A lifting beam ends in a hollow sheet box, which bolts to the carriage that climbs the column. This flange is the box's end on the carriage side. Datum: the beam's middle plane and the box's open lower edge.

- Carriage wall: 8 mm plate with four 17.5 mm holes for M16, at ±225 mm, 45 and 450 mm up.
- Box: 3 mm sheet on both sides and the top, with inner faces at ±327 mm and 497 mm up. Two upright 4 mm webs meet the flange at ±200 mm.
- Spanners and nuts go in through the box and through an opening in the wall, 340 mm wide, from 95 to 405 mm up.
- Bending moment in normal use, in the upright plane along the beam: 6.3 kN m, taking the beam's ends as rigidly held.
- If one lift lets go, the other takes its 7.7 kN as well, while the free carriage's rollers still keep the beam's end from tilting. At this flange, 1.54 m from the middle of the beam's length, that adds 11.9 kN m, which makes 18.2. The flange may bend then, but must hold.
- Outdoors. 40 a year.

Bolt pull sets the thickness. 6.3 kN m over rows 405 mm apart, with two bolts in each, is 7.8 kN a bolt. The nearest support is a web, 23 mm from the bolt's axis. With about 70 mm of plate at work, 10 mm of S355 sees some 150 MPa, well under its yield of 355. In 6 mm it would pass 400. If one lift lets go, the pull is 22.5 kN a bolt, and the same sum gives some 440 MPa in 10 mm, which is past yield. The plate may stay bent, but it holds: the strip gives way only at 0.62 kN m, and the bolt puts 0.52 on it. After such a failure the flange must be checked before the beam is used again.

The plate is 654 x 497 mm and fills the box's section, so the sheet can be welded all round its edge on three sides. A window of 360 x 345 mm with 30 mm corners takes out steel that does little, and is larger than the wall's opening, so hands and tools pass. It leaves 18 mm between its sides and the webs. The four holes are 17.5 mm, like the wall's. The flange is laser-cut, welded into the box and powder-coated with it.

CAD program (CadQuery, mm):

```python
"""Housing flange. X runs across from the beam's middle plane and Y upward; the box's open lower edge lies at Y = 1715."""

import cadquery as cq

CLEAR = {3: 3.4, 4: 4.5, 5: 5.5, 6: 6.6, 8: 9, 10: 11, 12: 13.5, 16: 17.5}
HOUSING_Y = 330
HOUSING_Z = (1100, 2215)
HOUSING_SEAM = 1715
LINK_T = 3
LINK_FLANGE_T = 10
LINK_BOLTS = [(y, z) for y in (-225, 225) for z in (1760, 2165)]


def patch(x0, x1, y0, y1, r):
    return (
        cq.Workplane("XY")
        .center((x0 + x1) / 2, (y0 + y1) / 2)
        .rect(abs(x1 - x0), abs(y1 - y0))
        .extrude(LINK_FLANGE_T)
        .edges("|Z")
        .fillet(r)
    )


def link_flange():
    half = HOUSING_Y - LINK_T
    return patch(-half, half, HOUSING_SEAM, HOUSING_Z[1] - LINK_T, LINK_T + 1)


holes = cq.Workplane("XY").pushPoints(LINK_BOLTS).circle(CLEAR[16] / 2).extrude(LINK_FLANGE_T)

result = link_flange().cut(patch(-180, 180, 1790, 2135, 30)).cut(holes)
```
